Needed: 300 a year of the part that holds the lens on a robot's lamp and seals the lamp's front. It must come off by hand for service.

Datum: the shoulder of the lamp's body, heights forward along the axis.
- Body: 36.6 mm across at the shoulder. Ahead of it stands a spigot with a male M35 × 0.75 thread, from 1.5 to 6 mm. At its root is a groove, 33.6 in diameter and 1.5 wide, with an O-ring of 1 mm cord.
- Lens: 34 in diameter, 2 thick, its front at 8.6. An O-ring 31 × 1.5 lies on it. The lens must be pressed down without metal touching it.
- At least 30 mm of the lens stays open to the beam.
- A housing wall runs beside the lamp, 20 mm from the axis.
- Dust, mist and knocks on the front edge.

Screwed down until it meets the body's shoulder, the ring sets the lens's seal by its own length and the skirt's by its bore; nobody has to judge the torque.

The inner seat is at 9.8, which leaves 1.2 for the 1.5 cord on the lens. The skirt's bore is 35.2, which leaves 0.8 for the 1.0 cord in the body's groove. Both are squeezed by a fifth.

It is turned from 6061 bar in two chuckings and anodised. The outside is 38 mm, 1 mm clear of the wall, with at least 1.4 of metal round the thread. The thread engages over 3.5 mm, nearly five turns, and ends in a relief so that the tool can run out.

The mouth is 31 wide and flares to 33.4 at the front, so it does not clip the beam. The last 3 mm outside are a narrower rim of 36.6. A lead-in at the skirt's end slides over the O-ring without cutting it.

The model, in build123d:

```python
"""Lamp bezel. z runs forward along the lamp's axis; the shoulder of the lamp's body is at z = 50."""

from build123d import *

EDGE = 0.5  # chamfer on the outer front edge
FINE = 0.75
RELIEF = 1.5
RELIEF_IN = 0.1
LAMP_D = 38
LAMP_L = 61
CONE_D = 36.6
CONE_Z = 50
LAMP_THREAD = 35
CONE_END = 56
LENS_T = 2
BEZEL_MOUTH = 31
BEZEL_RIM, BEZEL_RIM_L = 36.6, 3  # the narrower rim that stands out of the bezel, round the lens
LENS_SEAL = 1.2
SKIRT_D = LAMP_THREAD + 2 * RELIEF_IN
REFLECTOR_T = 0.6
LAMP_LENS_Z = CONE_END + REFLECTOR_T
BEZEL_SEAT = LAMP_LENS_Z + LENS_T + LENS_SEAL
BEZEL_RELIEF = CONE_END + 0.5
BEZEL_NOSE = [(BEZEL_RIM / 2 - EDGE, LAMP_L), (BEZEL_RIM / 2, LAMP_L - EDGE), (BEZEL_RIM / 2, LAMP_L - BEZEL_RIM_L), (LAMP_D / 2 - 0.3, LAMP_L - BEZEL_RIM_L), (LAMP_D / 2, LAMP_L - BEZEL_RIM_L - 0.3)]
BEZEL_OUTSIDE = [(LAMP_D / 2, CONE_Z + 2), (CONE_D / 2 + 0.2, CONE_Z)]
BEZEL_ROOM = (LAMP_THREAD - FINE) / 2
BEZEL_SKIRT = [(SKIRT_D / 2 + 0.3, CONE_Z), (SKIRT_D / 2, CONE_Z + 0.3), (SKIRT_D / 2, CONE_Z + RELIEF)]
BEZEL_FRONT = [(BEZEL_MOUTH / 2 + 1.2, LAMP_L), (BEZEL_MOUTH / 2, BEZEL_SEAT + 0.6), (BEZEL_MOUTH / 2, BEZEL_SEAT)]

with BuildPart() as bezel:
    with BuildSketch(Plane.XZ):
        Polygon(*BEZEL_NOSE, *BEZEL_OUTSIDE, *BEZEL_SKIRT, (LAMP_THREAD / 2, CONE_Z + RELIEF + RELIEF_IN), (LAMP_THREAD / 2, BEZEL_RELIEF), (BEZEL_ROOM, BEZEL_RELIEF), (BEZEL_ROOM, BEZEL_SEAT),
                *reversed(BEZEL_FRONT), align=None)
        with Locations((LAMP_THREAD / 2, BEZEL_RELIEF - RELIEF / 2)):  # thread relief
            Rectangle(2 * RELIEF_IN, RELIEF, mode=Mode.SUBTRACT)
    revolve(axis=Axis.Z)

result = bezel.part
```
